When a robot joint overruns, a hardened 10 mm pin runs along an 11 mm wide groove toward its end. First it squeezes a rubber pad; then it must hit something solid that protects the aluminium round it. That is this part. Each robot has four, so 3,200 a year.

Datum: the flat back of a slot across the groove's end. The slot is 4 mm long in the groove's direction and 13 mm wide, with 1.7 mm corners. The pin's face must stop 8 mm from the back. The pad, 4 mm thick, lies on top. The slot is 6.5 mm deep at its shallowest, with a 2 mm gap above it there. The pin ends 0.5 mm above the slot's floor and has a 1 mm chamfer.

The highest drive load is 70 N m at 40 mm radius. In a full-speed crash this part must give way before its aluminium seat does, and be replaced.

The part is a fuse, so it should be soft: DC01 mild steel, zinc plated. It is a flat T laser-cut from 3 mm sheet. In the 6.5 mm slot the pad on top stands 0.5 mm proud, within the 2 mm gap.

The head is 3.7 × 12.7 mm, with 0.3 mm of play in the slot. Its ears, wider than the groove, keep the shoe from sliding out. A tongue 6 mm wide points at the pin and ends 8 mm from the back.

The drive presses with 70 / 0.040 = 1,750 N. On the tongue, 6 × 3.04 mm, that is 96 MPa. The pin bears on only the upper 1.5 mm, and as it is round it first touches the flat end along a line, so it will dent the tongue. Mild steel stands about 200 MPa, so the dent stops growing at the latest when it is nearly 6 mm wide and about 0.9 mm deep; over the full 6 mm the pressure would be about 190 MPa. The pin may thus stop only 8 - 0.9 = 7.1 mm from the back, so the part as drawn misses the 8 mm. The tongue's end must be cut hollow, to a radius of 5.1 mm, with its middle 8 mm from the back and its corners 9 mm. The pin then bears on the full 6 mm almost at once, below what the steel stands, and stops where it must. At the back the flat between the corner radii is 9.3 mm wide, so the seat sees only 62 MPa. In a crash the tongue therefore shortens first and takes up the energy, while the head still spreads the force over the aluminium.

CAD program (CadQuery, mm):

```python
"""Stop shoe 10 mm."""

import cadquery as cq

PLATE = 3.04
STOP_PIN = 10
STOP_PLAY, STOP_SLOT, STOP_SLOT_CORNER, STOP_EAR, SHOE_PLAY, SHOE_TONGUE, SHOE_SHARE = 1, 4, 1.7, 1, 0.3, 4, 0.6


def stop_tee(pin, tongue, width, thickness):
    """Its head lies against the back of a track's slot, and its tongue points along the groove."""
    head = (
        cq.Workplane("XY")
        .box(
            STOP_SLOT - SHOE_PLAY,
            pin + STOP_PLAY + 2 * STOP_EAR - SHOE_PLAY,
            thickness,
            centered=(False, True, False),
        )
        .edges("|Z")
        .fillet(STOP_SLOT_CORNER)
    )
    bar = (
        cq.Workplane("XY", origin=(STOP_SLOT / 2, 0, 0))
        .box(STOP_SLOT / 2 + tongue, width, thickness, centered=(False, True, False))
    )
    return head.union(bar)


result = stop_tee(STOP_PIN, SHOE_TONGUE, SHOE_SHARE * STOP_PIN, PLATE)
```
